- Four such uprights carry the deck of a mobile robot, with an arm on it. They stand at the corners of a rectangle, 400 × 570 mm.
- Lower end: welded to a flat 4 mm steel plate.
- Upper end: welded under a steel bar 15 mm wide. The bar's underside is 394 mm above the plate. The bar is 30 mm high and joins two posts. Cross tubes, 30 × 30 × 3 mm, join it to the other pair's bar, 400 mm away; the nearest is at most 50 mm from any post.
- Downward load: about 400 N on the worst post, with the arm stretched out.
- Sideways load: the arm's turning joint gives up to 80 N m about the upright, about 57 N at each post's top. The deck should move by less than 0.5 mm.
- Inside a dry cabinet.
- 600 a year.

Strength hardly matters here: 400 N on a small tube is about 1 MPa. Sideways stiffness decides. I take square S235 tube, 30 × 30 × 3 mm, which is equally stiff both ways and offers flat ends to weld.

Taken as free at the top, it bends 57 × 394³ / (3 × 210,000 × 37,200) = 0.15 mm if its foot is held rigidly. The stress at the foot is 57 × 394 / 2,480 = 9 MPa.

A 4 mm plate doesn't hold the foot that well. At worst the foot tilts freely, and only the frame of bars and cross tubes holds the top square. The post then bends by the same 0.15 mm. The cross tube's bending adds 57 × 394² × 400 / (6 × 210,000 × 37,200) = 0.08 mm, and the bar's twist between post and cross tube 57 × 394² × 50 / (81,000 × 23,200) = 0.24 mm. That makes 0.47 mm, just inside the limit, and what hold the plate does give brings it lower.

The tube is sawn square to 394 mm and needs no end machining, since both neighbours are flat. The 15 mm bar covers only part of the tube's mouth, so the tube stays open at the top. One wall also has a 5 mm vent hole halfway up.

CAD program (CadQuery, mm):

```python
"""Post. z = 0 is halfway up, 197 mm above the plate."""

import cadquery as cq

CABINET_Z = 237
DECK_Z = 667
CABINET_FLOOR_T = 4
TUBE = 30
TUBE_WALL = 3
RIM_T = 2
CABINET_FLOOR = CABINET_Z + CABINET_FLOOR_T
FRAME_TOP = DECK_Z - RIM_T

POST_L = FRAME_TOP - TUBE - CABINET_FLOOR
VENT = 5


def make_frame_tube(length):
    bore = (
        cq.Workplane("XY")
        .box(TUBE - 2 * TUBE_WALL, TUBE - 2 * TUBE_WALL, length)
        .edges("|Z")
        .fillet(1)
    )
    tube = (
        cq.Workplane("XY")
        .box(TUBE, TUBE, length)
        .edges("|Z")
        .fillet(TUBE_WALL + 1)
        .cut(bore)
    )
    vent = (
        cq.Workplane("XZ", origin=(0, -TUBE / 2, 0))
        .circle(VENT / 2)
        .extrude(-(TUBE_WALL + 1))
    )
    return tube.cut(vent)


result = make_frame_tube(POST_L)
```
